Eighteen of these are needed a year, one for each suspension pivot of an outdoor robot. The piece is the fixed journal on which a bronze bush swings through about 20°. The bush has a 12 mm bore and is 21.35 mm long, including a flange 18 mm across and 1 mm thick. The flange faces the supporting wall, 3.2 mm from the arm. An M6 bolt runs through the pivot and clamps the journal between that wall and a washer at the far end. The bush must stay free when the bolt is tight. At the worst pivot the wheel's push tries to tip the journal off the wall with 24 N m.

Tipping governs here, more than wear. I give the sleeve a foot 19 mm across. To keep it from tipping about its rim the bolt must pull with 24 / 0.0095 = 2.5 kN; a plain 11.88 mm end would need 4 kN.

The foot is 2.2 mm thick and fills the gap left by the bush's flange. The whole sleeve is 23.85 mm long, 0.3 mm more than foot and bush together, so the bolt clamps steel and the bush keeps its end play. The journal is 11.88 mm across, with 0.12 mm of clearance for grease.

Its section modulus is 153 mm³ around the 6.1 mm bore, so 24 N m bends it to 157 MPa. Quenched and tempered 42CrMo4 takes that with room for the bolt's own squeeze. It is turned from bar and nickel-plated against damp.

The part in CadQuery (millimetres):

```python
"""Pivot sleeve."""

import cadquery as cq

WIDE_WASHERS = {4: (4.3, 12, 1), 6: (6.4, 18, 1.6)}  # ISO 7093
WASHER_T = WIDE_WASHERS[6][2]
LEAD_IN = 0.4
TUBE = 19.05
GAP = 3.2  # between an arm and what it hangs on
PIVOT_L = TUBE + 2 * GAP
SLEEVE_L, SLEEVE_D, SLEEVE_BORE, SLEEVE_FOOT, SLEEVE_FOOT_T = PIVOT_L - WASHER_T, 11.88, 6.1, 19, 2.2


def turned(points):
    """A round piece from its half section, (radius, z), revolved about z."""
    return cq.Workplane("XZ").polyline(points).close().revolve(360, (0, 0), (0, 1))


r, bore, foot = SLEEVE_D / 2, SLEEVE_BORE / 2, SLEEVE_FOOT / 2

result = turned([(bore, 0), (foot, 0), (foot, SLEEVE_FOOT_T), (r, SLEEVE_FOOT_T), (r, SLEEVE_L - LEAD_IN), (r - LEAD_IN, SLEEVE_L), (bore, SLEEVE_L)])
```
